Behind the stem of a small plastic boat, an M6 towing eye needs an inner seat that spreads its pull over both sides of the bow. The stem is raked 38° from vertical; in plan its sides meet at 90°, with an inside radius of about 11 mm, and the skin is 3 mm thick, with up to 0.5 mm of forming error. The bolt lies on the centreline, square to the stem. Measured inward from the stem's outside, its shank ends at 27 mm, and an 18 mm washer and a lock nut need the last 9 mm. The towline snatches at 300 N horizontally, which with prying puts about 560 N into the bolt. The place is damp and can't be reached with a large tool. Three pieces are needed a year.

The seat has to match a raked, rounded vee on one face and be flat on the other. Along the stem the vee keeps one section, parallel to the flat back, so a mill could cut it with the block on end, but would need a second set-up for the hole and the corners. Printing PA12 gives it all at once, which suits three pieces.

The block is 32 mm across the bow and 36 mm along the stem, with 4 mm corners. Its front follows the inside of both bow planes, with only 0.05 mm drawn for glue. The skin can be out by ten times that, so the block is bedded in gap-filling adhesive and may stand about 0.6 mm further in, for which the shank has room. Its flat back lies 15 mm inside the stem's outer face, which leaves 12 mm of shank for washer and nut. The block is about 12 mm thick on the bolt's axis and 3 mm at its side edges.

A 6.5 mm hole clears the bolt. The washer bears on about 220 mm², so the bolt's 560 N in a snatch gives only 2.5 MPa. What makes the plastic creep is the nut's steady clamp: the usual 7 N·m for an M6 would give about 5.8 kN, or 26 MPa, which is too much for PA12. Tighten the nut only 1 N·m beyond its running torque: that clamps with about 830 N, or 3.8 MPa, which the plastic bears, and the lock nut stays put without more.

The part in CadQuery (millimetres):

```python
"""Eye block. Spreads the eye's pull over both sides of the bow. z = 0 lies on the stem's outside, and z points out of the hull along the bolt"""

import math
import cadquery as cq

DECK_Z = 272
DECK_LENGTH = 1890
DECK_WIDTH = 670
SHOULDER_R = 400
WALL = 3
GLUE_LINE = 0.1  # between flat faces
SEAL_GAP = 6
FLANGE_Z = DECK_Z - WALL - SEAL_GAP
OVERHANG = 33
SIDE_DRAFT = 3  # for the forming plug
STEM_RAKE = 38
STEM_R = 14
QUARTER_R = 10
CHINE_Z = DECK_Z - 132
VEE_Z = CHINE_Z - 37  # where the two bottom planes would meet
EYE_Z = 215
EYE_BLOCK = 15
BOLT_HOLE = 6.5


def cos(angle):
    return math.cos(math.radians(angle))


def tan(angle):
    return math.tan(math.radians(angle))


def rounded_outline(corners, z=0):
    """A closed wire at height z through (x, y, radius)."""
    points = [cq.Vector(x, y, 0) for x, y, _ in corners]
    outline = cq.Face.makeFromWires(cq.Wire.makePolygon(points, close=True))
    for x, y, radius in corners:
        corner = min(outline.Vertices(), key=lambda v: math.hypot(v.X - x, v.Y - y))
        outline = outline.fillet2D(radius, [corner])
    return outline.outerWire().moved(cq.Location((0, 0, z)))


def symmetric(corners):
    """The starboard corners, from the centreline round to it again, followed by their mirror images."""
    return [*corners, *[(-c[0], *c[1:]) for c in reversed(corners) if c[0]]]


def plan(half, aft, tip, corner, shoulder, stem, z=0):
    """Square stern, parallel sides, and a bow of 90 degrees on round shoulders."""
    return rounded_outline(symmetric([(half, aft, corner), (half, tip - half, shoulder), (0, tip, stem)]), z)


def waterline(z, inset=0):
    """The hull's plan at height z, so far inside its skin."""
    down = FLANGE_Z - z
    side = OVERHANG + down * tan(SIDE_DRAFT) + inset
    bow = (OVERHANG + inset * math.hypot(1, tan(STEM_RAKE) * cos(45))) / cos(45) + down * tan(STEM_RAKE)
    return (DECK_WIDTH / 2 - side, side, DECK_LENGTH - bow, QUARTER_R - inset, SHOULDER_R - OVERHANG - inset, STEM_R - inset)


EYE_SEAT = cq.Location((0, waterline(EYE_Z)[2] - STEM_R * (1 / cos(45) - 1), EYE_Z), (-90 - STEM_RAKE, 0, 0))


def hull_sides(inset):
    """Sides, transom and stem as a solid, so far inside their skin."""
    return cq.Solid.makeLoft([plan(*waterline(z, inset), z) for z in (VEE_Z - 5, DECK_Z + 10)], True)


hull = hull_sides(WALL + GLUE_LINE / 2).moved(EYE_SEAT.inverse)

result = (
    cq.Workplane("XY", origin=(0, 0, -EYE_BLOCK))
    .rect(32, 36)
    .extrude(EYE_BLOCK)
    .edges("|Z")
    .fillet(4)
    .faces(">Z")
    .workplane(origin=(0, 0, 0))
    .hole(BOLT_HOLE)
    .intersect(cq.Workplane(obj=hull))
)
```
